This part keeps the window of an underwater lamp on its O-ring; at six such lamps per vehicle the need is 120 a year. On the lamp's axis, with the housing's front face as datum, the window is 30 mm across and lies flush with that face, in a housing of 42 mm diameter. Six M3 threads, 8 mm deep, lie on a 36 mm circle, and the 60° beam needs a clear opening of at least 22 mm. At 250 m the water presses the window inward, and a second lamp's centre is 51.5 mm away.

Pressure holds the window at depth, so the ring only has to keep the seal squeezed at the surface. Three millimetres of 6061-T6 do that. It is turned from bar, parted off, faced and drilled, then anodised all over.

The outside matches the 42 mm housing, which leaves 9.5 mm to an equal lamp beside it. The opening is 24 mm, so the ring overlaps the window by 3 mm all round. A 45° flare, 1.5 mm deep, widens the mouth to 27 mm for the beam's edge.

Six 3.4 mm holes match the threads. An M3 × 10 screw passes the 3 mm ring and has 7 mm of thread, without reaching the end of the 8 mm hole. The outer front edge has a 0.5 mm chamfer.

The model, in build123d:

```python
"""Bezel."""

import math
from collections import namedtuple
from build123d import *

Y = Vector(0, 1, 0)
Z = Vector(0, 0, 1)
CLEAR = {2: 2.4, 3: 3.4, 4: 4.5, 5: 5.5, 6: 6.6, 10: 10.5}
Holes = namedtuple("Holes", "at way d depth pitch through")


def plain(at, way, d, depth, through=True):
    return Holes([Vector(p) for p in at], way, d, depth, 0, through)


def polar(r, angle):
    return r * math.cos(math.radians(angle)), r * math.sin(math.radians(angle))


LIGHT_D = 42
APERTURE = 24
BEZEL_T = 3
BEZEL_SCREWS = [polar(18, 60 * i) for i in range(6)]
BEZEL_FLARE = (1.5, 1.5)


def outline(corners, inset=0):
    """A face through corners (u, v, radius), listed anticlockwise, moved inward by inset."""
    points, turns = [Vector(c[0], c[1]) for c in corners], []
    for k, p in enumerate(points):
        a, b = (p - points[k - 1]).normalized(), (points[(k + 1) % len(points)] - p).normalized()
        turn = math.atan2(a.cross(b).Z, a.dot(b))
        left = Z.cross(a + b).normalized()
        p += left * (inset / math.cos(turn / 2))
        r = corners[k][2] if len(corners[k]) > 2 else 0
        r = max(r - math.copysign(1, turn) * inset, 0) if r else 0
        run = r * math.tan(abs(turn) / 2)
        if abs(turn) > 1e-6:
            turns.append((p - a * run, p + left * math.copysign(r / math.cos(turn / 2) - r, turn), p + b * run, r))
    edges = []
    for k, (start, middle, end, r) in enumerate(turns):
        if (start - turns[k - 1][2]).length > 1e-6:
            edges.append(Edge.make_line(turns[k - 1][2], start))
        if r:
            edges.append(Edge.make_three_point_arc(start, middle, end))
    return Face(Wire(edges))


def drill(*sets):
    """Cuts holes in the piece that is being built. Under a blind thread the tap drill goes on for 1.5 pitches."""
    for holes in sets:
        cuts = [(holes.d, holes.depth)]
        if holes.pitch and not holes.through:
            cuts.append((round(holes.d - holes.pitch, 1), holes.depth + 1.5 * holes.pitch))
        for d, depth in cuts:
            add([Solid.make_cylinder(d / 2, depth, Plane(p, z_dir=holes.way)) for p in holes.at], mode=Mode.SUBTRACT)


def turned(profile, mode=Mode.ADD, axis=Axis.Z):
    """Revolves corners (radius, height, rounding) about the axis, in the piece that is being built."""
    plane = Plane.XZ if axis == Axis.Z else Plane((0, 0, 0), x_dir=Y, z_dir=-Z)
    revolve(plane * outline(profile), axis, mode=mode)


def bezel_profile(d, t, flare, heel):
    return [(APERTURE / 2, 0), *heel, (d / 2, t - 0.5), (d / 2 - 0.5, t), (APERTURE / 2 + flare[0], t), (APERTURE / 2, t - flare[1])]


BEZEL = bezel_profile(LIGHT_D, BEZEL_T, BEZEL_FLARE, [(LIGHT_D / 2, 0)])
BEZEL_HOLES = [plain([(u, v, BEZEL_T) for u, v in BEZEL_SCREWS], -Z, CLEAR[3], BEZEL_T)]

with BuildPart() as bezel:
    turned(BEZEL)
    drill(*BEZEL_HOLES)

result = bezel.part
```
